A screw holds each drive sprocket of a small indoor robot. This cap hides the screw and keeps fluff out of it. Two a year.

- It closes a reamed recess, 9 mm in diameter, in the middle of a plastic hub. The hub's flat face is 20 mm across.
- The screw's head ends 2.5 mm below that face.
- Small raised or sunk marks begin 7.8 mm from the centre and should stay in view.
- It must stay on by itself while the sprocket turns, and come off with a small screwdriver without damage to the hub.
- The track's outer edge stands 13 mm beyond the hub's face; the cap must stay inside it.

A cap that holds without glue needs a plug of exact diameter, and a print is too rough for that. So it is turned from ABS rod in one chucking, which also keeps plug and rim concentric.

The plug is knurled to 9.05 mm, 0.05 mm over the recess. ABS in a plastic hub gives enough to be pressed in and pulled out repeatedly. It is 2 mm long, which leaves 0.5 mm above the screw's head, and its end is chamfered by 0.3 mm to start straight.

The head is 14 mm across, inside the ring of marks, and stands 3.5 mm proud with a domed crown. Under the rim runs a groove 0.6 mm wide and 1.5 mm deep. A screwdriver's blade goes in there and lifts the cap by its rim.

CAD program (CadQuery, mm):

```python
"""Sprocket cap. Domed, with its crown at the origin and its plug pointing up, along +Z. The hub's face lies at z = 3.5."""

import cadquery as cq

SPROCKET_RECESS = (9, 6)
CAP_D, CAP_H, CAP_PLUG_L, CAP_PRESS = 14, 3.5, 2, 0.05
PRY_GROOVE = (11, 0.6)  # diameter and width: a screwdriver lifts the cap by it

seat, end, neck, rim = (SPROCKET_RECESS[0] + CAP_PRESS) / 2, CAP_H + CAP_PLUG_L, PRY_GROOVE[0] / 2, CAP_H - PRY_GROOVE[1]
dome_r = ((CAP_D / 2) ** 2 + (CAP_H / 2) ** 2) / CAP_H  # level at the crown

cap = (
    cq.Workplane("XZ")
    .polyline([(0, 0), (0, end), (seat - 0.3, end), (seat, end - 0.3), (seat, CAP_H), (neck, CAP_H), (neck, rim), (CAP_D / 2, rim), (CAP_D / 2, CAP_H / 2)])
    .radiusArc((0, 0), dome_r)
    .close()
    .revolve(360, (0, 0, 0), (0, 1, 0))
)

result = cap
```
